- Joins a gearmotor's shaft to the rubber tread of a small robot's drive wheel.
- Datum: middle of the tread on the wheel axis, positive outboard.
- Tread: 125 outside, 32 wide, 8.5 thick, cured directly on this part.
- Shaft: 12 diameter, from a 16 mm collar at −3 to its end at 15.5, which has an M4 thread. A 4 x 4 x 14 key to DIN 6885 is centred at 6 and stands 1.5 proud.
- A 20 mm end washer must press on this part and not on the shaft.
- The fixed motor housing, 50 across, reaches out to −7, and its screw heads to −4.8.
- Torque 3.8 N m at peak, both ways; 200 N on the tread at worst; 109 rpm.
- Dry indoor floors.
- 100 a year.

The tread has to sit over the motor housing, so the hub is a dish. Its inboard side is bored to 100 mm down to −3, which clears the 50 mm housing all round and its screw heads by 1.8 mm. The rim left round it is 4 mm thick and 108 outside, which gives the rubber its 8.5 mm.

It is turned from 6061 bar. Rim and bore are cut in one chucking, so that the tread runs true to the shaft; the keyway is broached afterwards.

The web runs from −3 to 16, 19 mm thick. It stands 0.5 past the shaft's end, so the washer clamps the hub against the collar. The whole key lies inside it: 3.8 N m at 6 mm radius is 633 N, and on 1.5 x 10 mm of straight key that is 42 MPa. The keyway is 1.8 deep and leaves 0.3 over the key. I leave the web solid out to the rim, which makes the hub about 0.5 kg.

The model, in build123d:

```python
"""Wheel hub. A dish that reaches back over the gearbox; z = 0 is the middle of the tread."""

from build123d import *

WHEEL_W = 32
TRACK = 290
RIM_D = 108
RIM_BORE = 100
HUB_X = 142
SHAFT_D = 12
KEY_W = 4
KEY_WAY = 1.8


def slab(x0, x1, y0, y1, z0, z1):
    return Solid.make_box(abs(x1 - x0), abs(y1 - y0), abs(z1 - z0), Plane((min(x0, x1), min(y0, y1), min(z0, z1))))


def turned(*points):
    """A solid of revolution about z, from (diameter, z) corners."""
    with BuildPart() as piece:
        with BuildSketch(Plane.XZ):
            Polygon(*[(d / 2, z) for d, z in points], align=None)
        revolve(axis=Axis.Z)
    return piece.part


web, half = HUB_X - TRACK / 2, WHEEL_W / 2
with BuildPart() as hub:
    add(turned((RIM_BORE, -half), (RIM_D, -half), (RIM_D, half), (SHAFT_D, half), (SHAFT_D, web + 0.5), (SHAFT_D + 1, web), (RIM_BORE, web)))
    add(slab(0, SHAFT_D / 2 + KEY_WAY, -KEY_W / 2, KEY_W / 2, web, half), mode=Mode.SUBTRACT)

result = hub.part
```
